Background: the flooded nose of an underwater survey vehicle needs lift high up. Three equal blocks stand one behind another on two rods; 60 blocks a year.

Requirements, with y sideways and z up from the vehicle's axis:
- Lift at least 0.28 kg each in sea water, and keep it at 300 m (30 bar).
- Rods: M6, along the vehicle, at y = ±80, z = 0. The three blocks share 130 mm of their length with the washers and nuts.
- Surrounding shell: inner radius 101 at its narrowest.
- Handle fixings come down to z = 92.
- An instrument shelf lies below, its top at z = -30.
- Plugs, cables and a locator fill the middle, out to y = ±49 and up to z = 54. They must stay in place while the blocks slide on.

I use rigid closed-cell PVC foam of 300 kg/m³. It crushes at about 70 bar, 2.3 times the working pressure; lighter grades crush sooner. Each litre lifts 1.025 - 0.300 = 0.725 kg.

The block is an arch of outer radius 99, cut level at z = 88 and z = -26 to clear the handle fixings and the shelf. A tunnel 104 wide, with its roof at z = 56, passes over the plugs and locator. That leaves 0.455 litres at 40 mm thickness, or 0.33 kg of lift. Three blocks take 120 mm of the rods and leave 10 for washers and nuts.

The outline is the same right through, so it is milled from slab in one pass round, with two 6.6 mm holes for the rods. Paint seals the cut cells.

The model, in build123d:

```python
"""Buoyancy foam. From the vehicle's axis, x runs sideways and y up (the brief's y and z); z runs along the vehicle."""

from build123d import *

CLEARANCE = {3: 3.4, 4: 4.5, 5: 5.5, 6: 6.6}  # ISO 273 medium
FOAM_R = 99
FOAM_T = 40
FOAM_BOTTOM = -26
FOAM_TOP = 88
FOAM_TUNNEL = (104, 112, 20)  # width, height and corner, round the pinger and the wet plugs
FOAM_RODS = [(-80, 0), (80, 0)]  # on a diameter


def foam_outline():
    with BuildSketch() as outline:
        Circle(FOAM_R)
        RectangleRounded(*FOAM_TUNNEL, mode=Mode.SUBTRACT)
        with Locations((0, FOAM_BOTTOM)):
            Rectangle(3 * FOAM_R, FOAM_TOP - FOAM_BOTTOM, align=(Align.CENTER, Align.MIN), mode=Mode.INTERSECT)
    return outline.sketch


with BuildPart() as foam:
    extrude(foam_outline(), FOAM_T)
    with Locations(*FOAM_RODS):
        Hole(CLEARANCE[6] / 2)

result = foam.part
```
